People open the doors, drawers and tip-out trays of a bathroom cabinet by this knob, often with wet or soapy fingers. Eight are fitted to each cabinet: 4,000 a year.

- It seats on a flat wooden face and is held by an M4 screw from behind. Depending on the front, the screw reaches 6.5 to 10.5 mm into the knob.
- On six of the eight fronts that face lies 6 mm deep in a frame, and fingers still need to get behind the grip.
- Pull: 100 N straight out.
- It may stand out 40 mm at most.
- Damp air, soap and cleaning agents; it is the most handled part of the cabinet and should look good for years.

Wet fingers need something to hook behind, so the knob has a domed head about 23 mm across on a 10 mm stem. The stem is 14 mm long. On a recessed front the head therefore begins 8 mm outside the frame. The whole knob is 28 mm long.

Free-cutting brass turns quickly from bar, doesn't rust, and holds a thread well. The M4 thread is 13 mm deep and its drilled hole 17 mm, so the longest screw clamps before it bottoms. Round the thread the stem keeps 3 mm of wall, and 100 N there is about 1.5 MPa. A 5 mm radius joins stem to head and a 2.5 mm one rounds the rim, so there are no sharp corners to hold soap. The head is domed in a second chucking, then the knob is polished and lacquered.

The part in FreeCAD (millimetres):

```python
"""Knob."""

import math

import FreeCAD as App
import Part
from FreeCAD import Vector

KNOB_D, KNOB_L, STEM_D, STEM_L, KNOB_RIM = 23, 28, 10, 14, 22
KNOB_TAP = 13
KNOB_DRILL = 17

# the domed top is level at the axis and runs down to the rim
rim_r = KNOB_D / 2 + 1
dome_h = KNOB_L - KNOB_RIM
dome_r = (rim_r**2 + dome_h**2) / (2 * dome_h)

# point halfway along the dome arc
half = math.asin(rim_r / dome_r) / 2
dome_mid = Vector(dome_r * math.sin(half), 0, KNOB_L - dome_r * (1 - math.cos(half)))

foot = Vector(0, 0, 0)
top = Vector(0, 0, KNOB_L)
rim = Vector(rim_r, 0, KNOB_RIM)
neck = Vector(STEM_D / 2, 0, STEM_L)
stem = Vector(STEM_D / 2, 0, 0)

profile = Part.Wire([
    Part.makeLine(foot, top),
    Part.Arc(top, dome_mid, rim).toShape(),
    Part.makeLine(rim, neck),
    Part.makeLine(neck, stem),
    Part.makeLine(stem, foot),
])
knob = Part.Face(profile).revolve(Vector(0, 0, 0), Vector(0, 0, 1), 360)


def edges_at(shape, z):
    """Edges that lie at height z."""
    return [e for e in shape.Edges if all(abs(v.Z - z) < 1e-4 for v in e.Vertexes)]


# round the rim and the neck
knob = knob.makeFillet(2.5, edges_at(knob, KNOB_RIM))
knob = knob.makeFillet(5, edges_at(knob, STEM_L))

# stepped bore from the foot of the stem
knob = knob.cut(Part.makeCylinder(4 / 2, KNOB_TAP))
knob = knob.cut(Part.makeCylinder(3.3 / 2, KNOB_DRILL))

result = knob
Part.show(result)
```
